Two open mains power supplies stand side by side over an earthed steel floor. Their solder sides face it with a gap of 7 mm. We want a second barrier there, in case a lead sags or a loose screw gets under a board.

From the middle between the supplies, x across and y along:
- each supply is 50.8 x 101.6, with its middle at x = ±32.75;
- eight steel standoffs, 4.2 in diameter, rise from the floor at x = ±10.5 and ±55, y = ±47.65;
- the floor is free from x = -65 to 64 and from y = -58 to 62.

The part must stay put during assembly, resist flame and satisfy IEC 62368-1 as solid insulation. Air inside reaches about 60 °C. 20,000 a year.

For solid insulation the safety standard asks for at least 0.4 mm, so I take 0.5 mm polycarbonate film of flame class V0. It stays stiff at 60 °C. A self-adhesive back holds it to the floor, so it needs no fasteners that would pierce it.

The sheet is 126 x 113.6. That reaches 4.8 past the supplies at the sides and 6 at the ends, so that a lead bent outward from the edge of a board still finds film under it. It stays inside the free floor on all sides.

Eight round holes of 5.0 clear the standoffs by 0.4. That is enough to drop the film over all of them at once, and leaves little bare steel. Corners have a radius of 3, so they don't lift or tear. With no folds or slits, a steel-rule die cuts it in one stroke.

The model, in OpenSCAD:

```openscad
// Liner.
//
// x is measured from the middle of the case and y from its front face, so the middle
// between the supplies lies at (154.25, 100); z = 0 is the film's underside, on the floor.

$fn = 96;

STANDOFF_D = 4.2;
INLET_X = [187, 121.5];
PSU_Y = 100;
PSU = [50.8, 101.6];
PSU_HOLES = [44.5, 95.3];
PSU_SCREWS = [for (x = INLET_X, i = [-1, 1], j = [-1, 1]) [x + i * PSU_HOLES[0] / 2, PSU_Y + j * PSU_HOLES[1] / 2]];
LINER_T = 0.5;

module liner() {
    translate([(INLET_X[0] + INLET_X[1]) / 2, PSU_Y])
        offset(r = 3)
            offset(delta = -3)
                square([126, PSU[1] + 12], center = true);
}

module screw_holes() {
    for (p = PSU_SCREWS)
        translate(p)
            circle(r = STANDOFF_D / 2 + 0.4);
}

linear_extrude(LINER_T)
    difference() {
        liner();
        screw_holes();
    }
```
